The robot's encoders keep their turn counts from an AA-size cell behind the rear connector panel. This lid closes the window through which the cell is changed, with the panel left in place.

Take the window's centre as datum. The window is 58 × 20 mm with 2 mm corners, in a flat plate 4.76 mm thick. Two M4 threads go through that plate on the window's long centre line, 53 mm to each side. They end on the housing's solid rim, outside the panel's own gasket, so no water gets in through them. A foam ring, 1.2 mm thick and 67.6 × 29.6 mm outside with 6.8 mm corners, lies round the window and should be squeezed to 0.8 mm.

Room is tight: the panel ends 59 mm to each side, socket flanges begin 21.5 mm below the datum, and screw heads begin 20 mm above it. The joint must hold IP67. Make 800 a year.

Only two screws, 106 mm apart, have to press the foam evenly, so stiffness sets the thickness. I use 6 mm aluminium. If the squeezed foam pushes back with 0.1 MPa over its 800 mm², that is 80 N. A simply supported strip 38 mm wide and 5.2 mm thick then bows by about 0.05 mm, an eighth of the foam's 0.4 mm squeeze.

A rebate in the underside, 68 × 30 mm and 0.8 mm deep, takes the ring. The lid lands on the panel round it, so the screws clamp solid and the squeeze is always the same.

The outline is 114 × 38 mm with 4 mm corners. It clears the socket flanges by 2.5 mm and the screw heads by 1 mm. The two clearance holes lie outside the foam. I mill it from flat bar: a laser could cut the outline, but not the rebate.

The part in CadQuery (millimetres):

```python
"""Battery lid."""

import cadquery as cq

SEAM = 0.8
CLEAR = {3: 3.4, 4: 4.5, 5: 5.5, 6: 6.6, 8: 9, 10: 11}
PANEL_SCREWS = (106, 130)
CELL_WINDOW, LID_SIZE, LID_LAP = (58, 20), (114, 38, 6), 5  # the cell is changed through this window of the panel


def centred(size, corner):
    return cq.Sketch().rect(size[0], size[1]).vertices().fillet(corner)


def cell_outline(lap=0):
    return centred([side + 2 * lap for side in CELL_WINDOW], 2 + lap)


LID_SCREWS = [(PANEL_SCREWS[0] / 2, 0), (-PANEL_SCREWS[0] / 2, 0)]  # outside the panel's gasket


def lid_outline():
    return centred(LID_SIZE, 4)


lid = (
    cq.Workplane("XY")
    .placeSketch(lid_outline())
    .extrude(LID_SIZE[2])
    .cut(cq.Workplane("XY").placeSketch(cell_outline(LID_LAP)).extrude(SEAM))
    .faces(">Z")
    .workplane(origin=(0, 0, LID_SIZE[2]))
    .pushPoints(LID_SCREWS)
    .hole(CLEAR[4])
)

result = lid
```
